- Holds a servomotor under two ledges in a robot's base and lets the fitter tension its belt.
- Datum: the motor axis; x points to the driven pulley.
- Motor: 60 square flange, 50 pilot standing 2.5 proud, four M5 clearance holes on a 70 circle at 45°. Its screws go in from the motor's side. Mass 1.3 kg.
- Ledges: lie on the plate's other face, 44 long in x, from y = ±40 to ±54, where the room ends. M4 threads at x = ±16, y = ±46.
- Room between motor flange and ledges: 5 mm.
- Behind the plate: the backup cell's holder, fitted after the belt is tensioned. Its near side is at x = -32.9, from y = 40.4 to 54.4, and its top stands 0.5 mm above the motor flange's face.
- Belt take-up: at least 1 mm each way along x.
- Belt pull 110 N at peak, reversing. Dry, indoors.
- 1,500 a year.

A flat plate does the whole job, so I laser-cut it from 5 mm S235, tap it and zinc-plate it. It measures 62 by 106 mm, with corners of 8 mm radius, and overlaps each ledge by 13 mm.

A 50.3 mm hole locates the motor's pilot. Four M5 threads go right through the plate, because the screws come from the motor's side and the belt runs beyond the other face, where nuts would be out of reach.

Four slots, 4.6 mm wide and 2 mm between end centres, lie along x at the ledge threads. An M4 screw moves ±1.3 mm in them. The plate's rear edge is at x = -31, which leaves 0.6 mm to the cell holder at the end of the slots; at x = -32 it would have only 0.9 mm to go, and miss the take-up asked by 0.1 mm. The front edge is at x = 31 to match, so that the plate fits either way round. The slots are at y = ±46, well outside the 60 mm motor, so a key reaches their screws from below with the motor in place. The screws clamp the plate flat on the ledges, and friction holds the belt pull.

CAD program (FreeCAD, mm):

```python
"""Waist motor plate."""

import math
import FreeCAD as App
import Part
from FreeCAD import Vector

FRAME_60 = {"pilot": 50, "circle": 70, "thread": 5}
PLATE, SLOT_TRAVEL = 5, 2
# Its rear edge clears the cell holder over the slots' whole travel, and the front one matches, so that it fits either way round
WAIST_PLATE = {
    "frame": FRAME_60,
    "corners": [(-31, -53, 8), (31, -53, 8), (31, 53, 8), (-31, 53, 8)],
    "slots": [(x, y) for x in (-16, 16) for y in (-46, 46)],
    "thread": 4,
}


def polar(radius, degrees):
    return radius * math.cos(math.radians(degrees)), radius * math.sin(math.radians(degrees))


def bolt_circle(diameter, holes):
    return [polar(diameter / 2, (k + 0.5) * 360 / holes) for k in range(holes)]


def cornered(corners):
    """An anticlockwise polygon with rounded corners (x, y, radius)."""
    points = [Vector(x, y, 0) for x, y, _ in corners]
    arcs = []
    for k, point in enumerate(points):
        radius = corners[k][2]
        into = (point - points[k - 1]).normalize()
        onward = (points[(k + 1) % len(points)] - point).normalize()
        half = into.getAngle(onward) / 2
        setback = radius * math.tan(half)
        inward = (onward - into).normalize()
        arcs.append((point - into * setback,
                     point + inward * (radius / math.cos(half) - radius),
                     point + onward * setback))
    edges = []
    for k, (start, middle, end) in enumerate(arcs):
        edges.append(Part.Arc(start, middle, end).toShape())
        edges.append(Part.LineSegment(end, arcs[(k + 1) % len(arcs)][0]).toShape())
    return Part.Wire(edges)


def slot(x, y, travel, width):
    half, r = travel / 2, width / 2
    a, b = Vector(x - half, y - r, 0), Vector(x + half, y - r, 0)
    c, d = Vector(x + half, y + r, 0), Vector(x - half, y + r, 0)
    return Part.Wire([
        Part.LineSegment(a, b).toShape(),
        Part.Arc(b, Vector(x + half + r, y, 0), c).toShape(),
        Part.LineSegment(c, d).toShape(),
        Part.Arc(d, Vector(x - half - r, y, 0), a).toShape(),
    ])


def motor_plate(plate):
    frame = plate["frame"]
    up = Vector(0, 0, PLATE)
    blank = Part.Face(cornered(plate["corners"])).extrude(up)
    holes = [Part.makeCylinder(frame["pilot"] / 2 + 0.15, PLATE)]
    for x, y in plate["slots"]:
        holes.append(Part.Face(slot(x, y, SLOT_TRAVEL, plate["thread"] + 0.6)).extrude(up))
    for x, y in bolt_circle(frame["circle"], 4):
        holes.append(Part.makeCylinder(frame["thread"] / 2, PLATE, Vector(x, y, 0)))
    return blank.cut(holes)


result = motor_plate(WAIST_PLATE)
Part.show(result)
```
